In a swivelling web guide, two upright cheeks carry a roller between them. The cheeks hang from a plate above and are otherwise loose at the bottom, so the roller's fixed axle should also brace them.

From the roller's middle, the cheeks' inner faces are at ±286 mm. Each has a 20 mm seat, 4 mm deep, with a 9 mm hole through the remaining 8 mm of metal. The roller runs on two 6004 bearings (bore 20 mm, width 12 mm) centred at ±270 mm; their inner rings need room to slide 0.25 mm when the tube warms.

The film turns 90° over the roller. At worst it jams at 980 N, a resultant of 1,390 N. Vacuum service, no oil. 40 a year.

To brace the cheeks, the axle is 580 mm long, exactly the distance between the seats' floors. An M8 thread in each end, 20 mm deep, lets a screw pull the cheek hard against it. The screw must be vented, with a hole along its middle, as the blind thread would otherwise trap air in the vacuum. The axle thus sets the spacing and cannot turn.

Each bearing takes 695 N only 18 mm from its seat, so the moment is 12.5 N m. On the 19.4 mm grinding relief that is 17 MPa, low for stainless 304. The 25 mm middle forms shoulders for the bearings, with 0.15 mm to spare at each end.

Both journals are ground to 19.99 mm, on which the rings can slide; the ends beyond are 19.95 mm and enter the seats freely. The piece is turned from bar, and it is the same both ways round.

CAD program (CadQuery, mm):

```python
"""Steering axle."""

import cadquery as cq

BEARING = {6004: (20, 42, 12, 27), 6206: (30, 62, 16, 40.2), 6009: (45, 75, 16, 54.6), 6010: (50, 80, 16, 59.6)}  # bore, outside, width, inner ring
SLIP = 0.05
FACE_L = 560
CAP_LIP = 4
AXLE_D = 25
CHEEK_SEAT = 4
JOURNAL_D, ROLLER_FLOAT = BEARING[6004][0] - 0.01, 0.3  # g5: the inner rings stand still, and slide as the warm tube grows
AXLE_JOURNAL = (FACE_L / 2 - CAP_LIP - BEARING[6004][2] - ROLLER_FLOAT / 2, FACE_L / 2 - CAP_LIP + 1)
GRIND_RELIEF = (0.6, 2)
CHEEK_IN = FACE_L / 2 + 6


def half_section(outside):
    """Half the section of a turned piece, from steps (diameter, from, to) that rise along z."""
    points = [(d / 2, z) for d, *ends in outside for z in ends]
    return cq.Workplane("XZ").polyline([(0, outside[0][1]), *points, (0, outside[-1][2])]).close()


def stepped(start, *steps):
    """Steps (diameter, from, to) from a list of diameters and their ends."""
    return [(d, low, high) for low, (d, high) in zip([start] + [end for _, end in steps], steps)]


front = -CHEEK_IN - CHEEK_SEAT
rear = CHEEK_IN + CHEEK_SEAT
lead = 1

d, (shoulder, seat), (under, relief) = BEARING[6004][0], AXLE_JOURNAL, GRIND_RELIEF
bar = (
    half_section(stepped(front, (d - SLIP, -seat), (JOURNAL_D, -shoulder - relief), (d - under, -shoulder), (AXLE_D, shoulder),
                         (d - under, shoulder + relief), (JOURNAL_D, seat), (d - SLIP, rear)))
    .revolve(360, (0, 0), (0, 1))
    .faces("<Z or >Z").edges().chamfer(lead)
)
bar = bar.faces("<Z").workplane(origin=(0, 0, 0)).hole(8, 20)
bar = bar.faces(">Z").workplane(origin=(0, 0, 0)).hole(8, 20)

result = bar
```
